One side of a snail-shaped cat toy's hollow body, beside a domed wheel; 60,000 a year. Datum: wheel axis; x tailward, y up, z out from the seam, angles from x, mm.
- Other half: tongue 0.7 high, 0.87 inside the outline; 3.6 bosses to z 5.3, at radius 18.4 and 74, 160, 212, 328°, for 1.7 screws.
- Its 1.6 pins, through a board whose face is at z 2.5: (-7.5, 17.5), (18.6, 3.8), to z 4.4.
- Drive: case to z 14; 11.6 ring on the axis; 1.9 peg at (-7.5, -7), to z 15.2.
- Wheel: hollow radius 22.2, rim z 7.5.
- Ballast face: z 4.7.
- Feeler flange 6.2 x 7.2 x 2 and lamp board 7.2 x 7.2 x 0.8: tops 2.5 and 6.4 below (-30.9, 15.3), leaning back 13°, fronts 2.7 and 2 forward, front corners cut by 1.2.
- Feeler plug above its flange: 3.1 x 7, centred on that same point. Pull on it: 30 N, outward along the lean.
- Button 5, flange 6.5 with its top at radius 23.1: 28°. Charging nose 3.2: -5°.
- Floor: y -23.7.
- Drop: 0.8 m.

The wheel hides most of this side, so the screws go behind it and the visible band stays clean.

ABS suits a thin, white, knock-resistant shell, injection moulded in a tool that opens along the axle. Button, charging nose and feelers each get half a notch at the seam, which needs no slide.

The wall is 1.5 mm at the seam and 1.2 mm at the flank. The tail's tip is cored from the seam, 4.5 mm deep, which leaves walls of 1.5 to about 2 mm. Solid, it would be over 3.5 mm thick: the thin walls that feed it would freeze first, and it would sink where it shows. The core opens into the room, so for about 4 mm there the tongue has no wall outside it; the collars still centre the halves. The other half's tip is as thick, and its designer is asked for the same core, with a gap in the tongue across it. The flank stands at z 6.5, 1 mm from the wheel's rim. A pod of radius 21.3 fills the wheel's hollow with 0.9 mm to spare and gives the gears their room. Round the 11.8 mm axle hole a collar rises to z 16.5, against hair.

A rebate 0.8 mm deep takes the other half's tongue. Short collars centre its four bosses in 3.8 mm bores, and the lower two, ending at z 4.8, also hold the ballast with 0.1 mm of play. Two sleeves take the board pins in 1.8 mm holes. Ribs in the head form drafted slots for the feeler flange and lamp board.

The part in FreeCAD (millimetres):

```python
"""Left body half."""

import math
import FreeCAD as App
import Part
from FreeCAD import Vector

BALL_R = 25
SKIN = 1.5
CORE_WALL = 1.3
CORE_R = BALL_R - SKIN
HOLLOW_R = CORE_R - CORE_WALL
BAND_HALF, HEAD_HALF = 6.5, 5.4
FLANK_R = 20.9
NECK_BLEND = 2
WALL, ROOM_HALF = 1.5, 5.3  # the wall at the seam, and the inside of the flank
DRAFT, LEAST_DRAFT = 1, 0.6
SHOULDER = ((0, 0), (0.005, 0.42), (0.18, 0.82), (0.6, 0.985), (1, 1))  # a rib's curve: share inward, share sideways


def polar(r, angle, about=(0, 0)):
    return about[0] + r * math.cos(math.radians(angle)), about[1] + r * math.sin(math.radians(angle))


BELLY = ((-20.2, -13.7, -17.4, -11.8), (-17.0, -17.4, -14.7, -15.1), (-13.2, -19.4, -11.7, -17.5), (-9.0, -20.3, -8.3, -19.2),
         (-4.5, -21.0, -4.3, -20.4), (0, -21.6, 0, -20.8), (4.5, -22.2, 4.4, -21.2), (9.0, -22.8, 8.0, -21.6), (13.5, -23.4, 10.8, -22.0))
TAIL = ((17.5, -23.6, 12.8, -22.1), (20.6, -23.6, 14.0, -21.7), (23.0, -23.6, 14.7, -21.0), (24.4, -23.2, 15.0, -20.2),
        (24.0, -21.7, 15.2, -19.1), (22.5, -19.8, 15.4, -17.7), (21.0, -17.9, 15.9, -16.0))
TAIL_ROOT = ((17.6, -23.4, 13.3, -21.0), (20.6, -21.8, 14.8, -19.2), (20.9, -18.6, 15.8, -16.4))  # room and rebate end here, short of the tail's tip
TAIL_CORE = ((-0.1, (15, -22.1), (22.3, -22.1), (18.9, -17.8)), (3, (15, -21.8), (21.2, -21.8), (18.3, -18.1)),
             (4.5, (15, -21.4), (18.3, -21.0), (17.2, -18.5)))  # hollows the tip, so that it doesn't sink: each height, from just beyond the seam, and the core's corners there
CREST_START, CREST_STEP = -22, 15
CREST = (25, 25, 25, 25.1, 25.3, 25.4, 25.5, 25.45, 25.4, 25.3, 25.1, 25, 24.9, 24.7, 24.4, 24.2)  # radius of the seam over the back at each step
BACK = ((20.7, -15.5, 16.7, -13.8), (21.6, -12.8, 17.9, -11.0),
        *((*polar(r, CREST_START + k * CREST_STEP), *polar(FLANK_R, CREST_START + k * CREST_STEP)) for k, r in enumerate(CREST)))
BAND = (*BELLY[5:], *TAIL, *BACK, *BELLY[:5])
BAND_INSIDE = (*BELLY[5:], *TAIL_ROOT, *BACK, *BELLY[:5])
HEAD = ((-14.0, 0, -17.0, 1.0), (-15.5, 7.0, -18.0, 5.5), (-19.5, 10.4, -20.5, 7.0), (-23.2, 12.3, -23.8, 8.2), (-26.3, 13.9, -26.4, 9.4),
        (-29.4, 15.0, -28.9, 10.6), (-32.6, 15.6, -31.1, 11.2), (-35.0, 14.4, -32.7, 11.1), (-36.7, 11.7, -33.8, 10.2),
        (-37.3, 8.3, -34.0, 8.9), (-36.3, 5.1, -33.2, 7.7), (-33.4, 3.5, -31.1, 7.0), (-30.1, 2.7, -28.0, 6.2), (-27.6, 0.8, -25.2, 3.9),
        (-25.6, -2.0, -23.0, 0.2), (-24.0, -5.7, -21.2, -4.0), (-21.8, -9.6, -19.6, -7.0), (-18.0, -11.5, -17.8, -7.8), (-14.5, -7.5, -16.8, -5.0))
LIP_HEIGHT, LIP_INSET = 0.7, 0.75
WHEEL_GAP = 0.9
POD_R, POD_Z, POD_WALL = HOLLOW_R - WHEEL_GAP, 15.3, 1.25
POD_FOOT_R, POD_MOUTH_R = 20.1, 19
POD_HOLE_D = 11.8  # passes over the hub, so that a half lifts off with the drive left whole
HAIR_COLLAR_R, HAIR_COLLAR_Z = 6.1, 16.5
GATE_PAD_AT, GATE_PAD_D = (-7.3, 0), 2
CLEAR_D = 1.9
BOSS_D = 3.6
BODY_SCREW_R, BODY_SCREW_ANGLES = 18.4, (74, 160, 212, 328)
BODY_SCREWS = [polar(BODY_SCREW_R, a) for a in BODY_SCREW_ANGLES]
SCALLOP_D = 3.9
SEAT_D, SEAT_Z = 5.6, 4.8  # collars round the bosses, which centre the halves and hold the keel
ANTENNA_ROOT = App.Placement(Vector(-30.9, 15.3, 0), App.Rotation(Vector(0, 0, 1), -13))  # y points out of the head, z away from the seam
PLUG_SIZE = (3.1, 7)
FLANGE_X, FLANGE_WIDTH, FLANGE_TOP, FLANGE_T = (-2.7, 3.5), 7.2, -2.5, 2  # boxed in above and below, so that it can't fold under a pull; it fits one way round
LIGHT_BOARD_X, LIGHT_BOARD_WIDTH, LIGHT_BOARD_Z = (-2, 5.2), 7.2, -7.2
CUT_CORNER = 1.2  # at the front of flange and light board, where the nose narrows
RAIL_GRIP, RAIL_WALL = 0.6, 1  # the light board's side and rear edges slide into rails
SLIP_PLAY = 0.1
END_PLAY = 0.1
LEAD_IN = 0.3
CLOCK_AT, CLOCK_D = (-7.5, -7), 2
BOARD_T = 0.8
BOARD_Z = 1.7
BOARD_POSTS = ((-7.5, 17.5), (18.6, 3.8))
POST_D = 3.2
POST_HOLE_D = 1.8
BUTTON_ANGLE, BUTTON_D, BUTTON_FLANGE_D, BUTTON_FLANGE_R = 28, 5, 6.5, (22.2, 23.1)
BUTTON_FLOAT = 0.3
BUTTON_SEAT_R = BUTTON_FLANGE_R[1] + BUTTON_FLOAT
JACK_ANGLE = -5
JACK_NOSE_D = 3.2


def tan(angle):
    return math.tan(math.radians(angle))


def turn(profile, at=(0, 0)):
    """Revolves a (radius, z) outline about the upright through at."""
    points = [Vector(at[0] + r, at[1], z) for r, z in profile]
    section = Part.Face(Part.makePolygon(points + points[:1]))
    return section.revolve(Vector(at[0], at[1], 0), Vector(0, 0, 1), 360)


def peg(at, d, root, tip, draft=0.0):
    """A round boss or hole of diameter d at its tip, which widens toward its root."""
    return turn([(0, root), (d / 2 + abs(tip - root) * tan(draft), root), (d / 2, tip), (0, tip)], at)


def bore(at, d, mouth, floor, lead=LEAD_IN):
    """A hole with a lead-in at its mouth."""
    step = math.copysign(lead, floor - mouth)
    return turn([(0, mouth), (d / 2 + lead * tan(30), mouth), (d / 2, mouth + step), (d / 2, floor), (0, floor)], at)


def slot(length, d, z=0.0):
    """The outline of a slot along x, with length between its centres."""
    h, r = length / 2, d / 2
    return Part.Wire([
        Part.LineSegment(Vector(-h, -r, z), Vector(h, -r, z)).toShape(),
        Part.Arc(Vector(h, -r, z), Vector(h + r, 0, z), Vector(h, r, z)).toShape(),
        Part.LineSegment(Vector(h, r, z), Vector(-h, r, z)).toShape(),
        Part.Arc(Vector(-h, r, z), Vector(-h - r, 0, z), Vector(-h, -r, z)).toShape()])


def contours(ribs, half, inset):
    """Closed level lines of a body half, from beyond the seam to the flank, for the face that lies inset under the skin."""
    crests, flanks, steps = [], [], [0.0]
    for before, rib, after in zip(ribs[-1:] + ribs[:-1], ribs, ribs[1:] + ribs[:1]):
        crest, flank = Vector(*rib[:2]), Vector(*rib[2:])
        along = (Vector(*after[:2]) - crest).normalize() + (crest - Vector(*before[:2])).normalize()
        inward = Vector(-along.y, along.x, 0).normalize()
        way = (flank - crest).normalize()
        step = inset / way.dot(inward)
        crests.append(crest + way * step)
        flanks.append(crest + way * max((flank - crest).Length, step + 0.7))
        steps.append(steps[-1] + math.dist(rib[:2], after[:2]) + math.dist(rib[2:], after[2:]))
    shoulder = Part.BezierCurve()
    shoulder.setPoles([Vector(0.6 * f, g, 0) for f, g in SHOULDER])
    levels = [(0, -k * shoulder.length() / 12) for k in (3, 2, 1)] + [(p.x / 0.6, p.y) for p in shoulder.discretize(Number=13)]
    lines = []
    for f, g in levels:
        z = g * (half - inset)
        points = [c + (k - c) * f + (k - c).normalize() * (z * tan(1.5 * DRAFT) * (1 - f)) + Vector(0, 0, z) for c, k in zip(crests, flanks)]
        curve = Part.BSplineCurve()
        curve.interpolate(Points=points, PeriodicFlag=True, Parameters=steps)
        lines.append(Part.Wire([curve.toShape()]))
    return lines


def body(ribs, half, inset):
    """The solid through a body half's level lines."""
    return Part.makeLoft(contours(ribs, half, inset), True, False, False, 8)


def pod(radius, end, foot_r, scallop_d, scallop_z):
    """The side pod or its room: a piece of a ball, with a scallop at each screw."""
    foot = math.sqrt(radius ** 2 - foot_r ** 2)
    # the rounding between the ball and the flat end
    round_r = radius - POD_R + 1.5 * POD_WALL
    round_z = end - round_r
    round_x = math.sqrt((radius - round_r) ** 2 - round_z ** 2)
    foot_angle = math.degrees(math.atan2(foot, foot_r))
    round_angle = math.degrees(math.atan2(round_z, round_x))

    outline = [(round_x, end), (0, end), (0, 4), (foot_r + (foot - 4) * tan(DRAFT), 4), (foot_r, foot)]
    ball = [(foot_r, foot), polar(radius, (foot_angle + round_angle) / 2), polar(radius, round_angle)]
    rounding = [polar(radius, round_angle), polar(round_r, (round_angle + 90) / 2, (round_x, round_z)), (round_x, end)]
    edges = Part.makePolygon([Vector(x, 0, z) for x, z in outline]).Edges
    for arc in (ball, rounding):
        edges.append(Part.Arc(*(Vector(x, 0, z) for x, z in arc)).toShape())
    shape = Part.Face(Part.Wire(edges)).revolve(Vector(0, 0, 0), Vector(0, 0, 1), 360)

    height = end - scallop_z
    scallop = Part.makeLoft([slot(6, scallop_d), slot(6, scallop_d + 2 * height * tan(DRAFT), height)], True, True)
    for a in BODY_SCREW_ANGLES:
        x, y = polar(BODY_SCREW_R + 3, a)
        place = App.Placement(Vector(x, y, scallop_z), App.Rotation(Vector(0, 0, 1), a))
        shape = shape.cut(scallop.transformed(place.toMatrix()))
    return shape


def half_outside():
    outside = body(BAND, BAND_HALF, 0).fuse(body(HEAD, HEAD_HALF, 0))
    outside = outside.common(Part.makeBox(100, 100, 20, Vector(-50, -50, -1)))
    band = max((f for f in outside.Faces if isinstance(f.Surface, Part.BSplineSurface)), key=lambda f: f.Area)
    neck = [e for e in band.Edges if e.CenterOfMass.x < -15 and -0.9 < e.CenterOfMass.z < HEAD_HALF + 0.1]
    outside = outside.makeFillet(NECK_BLEND, neck)
    outside = outside.common(Part.makeBox(100, 100, 20, Vector(-50, -50, 0)))
    outside = outside.fuse(pod(POD_R, POD_Z, POD_FOOT_R, SCALLOP_D, BAND_HALF)).removeSplitter()
    collar = turn([(HAIR_COLLAR_R, POD_Z), (HAIR_COLLAR_R + 1.1, POD_Z), (HAIR_COLLAR_R + 1, HAIR_COLLAR_Z), (HAIR_COLLAR_R + 0.1, HAIR_COLLAR_Z)])
    gate_pad = peg(GATE_PAD_AT, GATE_PAD_D, POD_Z, HAIR_COLLAR_Z, 3)
    return outside.fuse(collar).fuse(gate_pad).removeSplitter()


def lip_rebate():
    """The seam's rebate, within the outline drawn in by LIP_INSET."""
    band, head = [Part.Face(contours(ribs, half, LIP_INSET)[3]).extrude(Vector(0, 0, LIP_HEIGHT + 0.1))
                  for ribs, half in ((BAND_INSIDE, BAND_HALF), (HEAD, HEAD_HALF))]
    return band.fuse(head).removeSplitter()


def radial(angle, r=0):
    """A place on a ray from the axle, with its z pointing outward."""
    turned = App.Rotation(Vector(0, 0, 1), angle)
    return App.Placement(turned.multVec(Vector(r, 0, 0)), turned * App.Rotation(Vector(0, 1, 0), 90))


def head_block(*sections):
    """A block in the antennae's frame; each section is its height, front, rear, low and high side."""
    along = [Vector(front, -30, z) for z, front, rear, low, high in sections]
    along += [Vector(rear, -30, z) for z, front, rear, low, high in reversed(sections)]
    across = [Vector(-30, low, z) for z, front, rear, low, high in sections]
    across += [Vector(-30, high, z) for z, front, rear, low, high in reversed(sections)]
    block = Part.Face(Part.makePolygon(along + along[:1])).extrude(Vector(0, 60, 0))
    block = block.common(Part.Face(Part.makePolygon(across + across[:1])).extrude(Vector(60, 0, 0)))
    return block.removeSplitter().transformed(ANTENNA_ROOT.toMatrix())


def half_room():
    """What is hollow in each half, less the ribs that both have."""
    seat, rail = FLANGE_TOP - FLANGE_T - RAIL_WALL, LIGHT_BOARD_Z - SLIP_PLAY - RAIL_WALL
    back, side, window = LIGHT_BOARD_X[1] + SLIP_PLAY + RAIL_WALL, LIGHT_BOARD_WIDTH / 2 - RAIL_GRIP, (PLUG_SIZE[0] + SLIP_PLAY) / 2
    ribs = []
    for start, (front, rear), (low, high) in (
            (-1, (-6, -window), (seat, 1)), (-1, (window, FLANGE_X[1] + 1.3), (seat, 1)), (-1, (-window - 1, window + 1), (FLANGE_TOP - 1, 1)),  # the antennae's seat, open below for the light
            (side, (-6, back - 0.5), (rail + 0.1, FLANGE_TOP)),  # the rail for the light board's side
            (-1, (LIGHT_BOARD_X[1] - RAIL_GRIP, back), (rail, seat + 0.2))):  # the rail for its rear edge, which keeps it upright while the body is open
        lean = (HEAD_HALF - start) * tan(LEAST_DRAFT)
        ribs.append(head_block((start, front, rear, low, high), (HEAD_HALF, front - lean, rear + lean, low - lean, high + lean)))
    room = body(BAND_INSIDE, ROOM_HALF + WALL, WALL).fuse(body(HEAD, HEAD_HALF, WALL))
    room = room.fuse(pod(POD_R - POD_WALL, POD_Z - POD_WALL + 0.05, POD_MOUTH_R, SCALLOP_D + 2 * POD_WALL, ROOM_HALF)).removeSplitter()
    return room.cut(ribs[0].multiFuse(ribs[1:]).removeSplitter())


def openings():
    """The notches of the seam: for the antennae, the button and the charging socket."""
    centre = App.Placement(Vector(2, 0, 0), App.Rotation())
    plug_d = PLUG_SIZE[0] + SLIP_PLAY
    plug = Part.Face(slot(PLUG_SIZE[1] + 4 + SLIP_PLAY - plug_d, plug_d)).extrude(Vector(0, 0, 4))
    cuts = [plug.transformed((ANTENNA_ROOT * radial(90, FLANGE_TOP - 0.05) * centre).toMatrix())]
    for angle, d, start, end in ((BUTTON_ANGLE, BUTTON_D + 0.3, 22, 26), (BUTTON_ANGLE, BUTTON_FLANGE_D + 0.9, 21.5, BUTTON_SEAT_R), (JACK_ANGLE, JACK_NOSE_D + 0.5, 22, 26)):
        notch = Part.Face(slot(4, d)).extrude(Vector(0, 0, end - start))
        cuts.append(notch.transformed((radial(angle, start) * centre).toMatrix()))
    return cuts


def head_slot(xs, width, low, height, mouth, lead):
    """A slot for the antennae's flange or the light board, with draft and a lead-in; mouth is where the ribs end at the seam."""
    front, back, floor = xs[0] - SLIP_PLAY, xs[1] + SLIP_PLAY, width / 2 + SLIP_PLAY
    sections = []
    for z, cut, flare in ((mouth, 0, lead), (mouth + lead / tan(30), 0, 0), (floor - CUT_CORNER, 0, 0), (floor, CUT_CORNER, 0)):
        lean = (floor - z) * tan(LEAST_DRAFT)
        sections.append((z, front + cut - lean, back + lean + flare, low - lean - flare, low + height + lean + flare))
    return head_block(*sections)


def rail_lead_in():
    """The chamfers at the mouth of the light board's side rail."""
    mouth, middle, half = LIGHT_BOARD_WIDTH / 2 - RAIL_GRIP, LIGHT_BOARD_Z + BOARD_T / 2, BOARD_T / 2 + SLIP_PLAY
    front, back = LIGHT_BOARD_X[0] + CUT_CORNER, LIGHT_BOARD_X[1] - RAIL_GRIP - SLIP_PLAY
    return head_block((mouth - 0.1, front, back, middle - half - LEAD_IN, middle + half + LEAD_IN),
                      (mouth + 0.4, front, back, middle - half, middle + half))


def body_half():
    """The half's shell, with the rebate of the seam."""
    mouth = LIP_HEIGHT + 0.1
    half = half_outside()
    for tool in (
            half_room(),
            lip_rebate(),
            *openings(),
            head_slot(FLANGE_X, FLANGE_WIDTH, FLANGE_TOP - FLANGE_T - SLIP_PLAY / 2, FLANGE_T + SLIP_PLAY, mouth, LEAD_IN),
            head_slot(LIGHT_BOARD_X, LIGHT_BOARD_WIDTH, LIGHT_BOARD_Z - SLIP_PLAY, BOARD_T + 2 * SLIP_PLAY, mouth, 0.4),
            rail_lead_in(),
            bore((0, 0), POD_HOLE_D, POD_Z - POD_WALL, POD_Z)):
        half = half.cut(tool)
    return half.removeSplitter()


def inside_pod(feature):
    """A boss or rib, trimmed where it runs into the pod's wall."""
    limit = pod(POD_R - POD_WALL / 2, POD_Z - POD_WALL / 2, (POD_FOOT_R + POD_MOUTH_R) / 2, SCALLOP_D + POD_WALL, (BAND_HALF + ROOM_HALF) / 2)
    return feature.common(limit.fuse(Part.makeCylinder(23, 14, Vector(0, 0, -8))))


sections = []
for z, *corners in TAIL_CORE:
    points = [Vector(x, y, z) for x, y in corners]
    sections.append(Part.makePolygon(points + points[:1]))
tail_core = Part.makeLoft(sections, True, True)

sleeves = []
for at in BOARD_POSTS:
    sleeve = peg(at, POST_D + 0.4, POD_Z, BOARD_Z + BOARD_T + 2 * END_PLAY, DRAFT)
    sleeves.append(sleeve.cut(bore(at, POST_HOLE_D, BOARD_Z + BOARD_T + 2 * END_PLAY, POD_Z)))

half = body_half().cut(tail_core)
for sleeve in sleeves:
    half = half.fuse(inside_pod(sleeve))
for at in BODY_SCREWS:
    half = half.fuse(peg(at, SEAT_D, ROOM_HALF + 0.2, SEAT_Z, DRAFT))
    half = half.cut(bore(at, BOSS_D + 2 * SLIP_PLAY, SEAT_Z, ROOM_HALF))
    half = half.cut(peg(at, CLEAR_D, ROOM_HALF, BAND_HALF))
half = half.cut(bore(CLOCK_AT, CLOCK_D + 0.2, POD_Z - POD_WALL, POD_Z))

result = half.removeSplitter()
Part.show(result)
```
